Needed: 3,000 a year of a collar for a lamp's arm. It covers the start of the arm's bend, acts as the lower end stop and lets the mains cord in. The datum is the point on the arm's axis where the bend starts.

- The arm is a 12 mm steel tube, straight below the datum and bent to 80 mm centre-line radius above it. The collar is fixed to it for good.
- Its lower face, 9 mm below the datum, lands on a guide 15.4 mm across with a 13.2 mm mouth. Just below its top the guide swells to 18.6 mm.
- The cord, 4.2 mm across, hangs behind the lamp. Its entry axis crosses the arm's axis 4 mm above the datum, square to the bend's plane within 5 degrees, and falls 30 degrees outward.
- A cord grip with a male M10×1 thread, 5 mm long, screws in there. Behind it sits a sleeve 7 mm across and 11 mm long, which runs on through a 6.8 mm hole in the arm's wall, on the same axis.
- The stop takes 50 N downward. The part is in full view.

A beaded ring with a slanting branch would take several set-ups from bar, so it is investment cast in steel, then reamed and tapped. It is brazed to the arm.

The bore is 12.1 mm for the first 9 mm, which is the brazed seat. About 300 mm² of braze carries 50 N at under 0.2 MPa. Above that the bore opens to 13.9 mm at the top, 12 mm past the start of the bend. There the tube has moved 12² / (2 × 80) = 0.9 mm sideways, and the bore's radius grows by the same amount.

The foot is 14.4 mm across, so it lands on the guide's rim and not in its mouth.

The branch is 13 mm across, which leaves 1.5 mm round the M10 thread, and ends 19 mm from the arm's axis, measured along the slant. A 6.8 mm hole behind the thread grips the sleeve. The branch's lower edge dips about 2 mm below the foot, but outside the guide. The two beads are for looks.

CAD program (CadQuery, mm):

```python
"""Ferrule. The origin is on the arm's axis in the lower face, 9 mm below the start of the bend, with z up."""

import cadquery as cq

BRAZE_GAP = 0.1
NIPPLE_D = 10
NIPPLE_PITCH = 1
ARM_D = 12
FERRULE_H = 21
FERRULE_BEADS = [[(7.2, 0), (8.8, 3.7), (7.4, 7.5)], [(7.4, 9), (8.6, 14.5), (7.9, FERRULE_H)]]
FERRULE_SEAT, FERRULE_MOUTH = 9, 13.9  # the bore opens where the bend starts
ENTRY_Z = 13
ENTRY_DROOP = 30
ENTRY_D = 6.8
BRANCH_D, BRANCH_L, BRANCH_DEPTH, BRANCH_THREAD = 13, 19, 8.5, 6.5  # tapped M10x1 for the cord grip
BRANCH = cq.Plane.XY(origin=(0, 0, ENTRY_Z)).rotated((-90 - ENTRY_DROOP, 0, 0))


def beads(profile, arcs):
    """Arcs with a straight groove between each two."""
    for start, middle, end in arcs:
        profile = profile.lineTo(*start).threePointArc(middle, end)
    return profile


def ferrule_core():
    seat = (ARM_D + BRAZE_GAP) / 2
    return (
        cq.Workplane("XZ")
        .polyline([
            (0, 0),
            (seat, 0),
            (seat, FERRULE_SEAT),
            (FERRULE_MOUTH / 2, FERRULE_H),
            (0, FERRULE_H),
        ])
        .close()
        .revolve(360, (0, 0, 0), (0, 1, 0))
    )


def ferrule_blank():
    body = (
        beads(cq.Workplane("XZ").moveTo(0, 0), FERRULE_BEADS)
        .lineTo(0, FERRULE_H)
        .close()
        .revolve(360, (0, 0, 0), (0, 1, 0))
    )
    branch = cq.Workplane(BRANCH).circle(BRANCH_D / 2).extrude(BRANCH_L)
    return body.union(branch)


ferrule = (
    ferrule_blank()
    .cut(ferrule_core())
    .copyWorkplane(cq.Workplane(BRANCH).workplane(offset=BRANCH_L))
    .pushPoints([(0, 0)])
    .cboreHole(ENTRY_D, NIPPLE_D - NIPPLE_PITCH, BRANCH_DEPTH, BRANCH_L)
    .pushPoints([(0, 0)])
    .hole(NIPPLE_D, BRANCH_THREAD)
)

result = ferrule
```
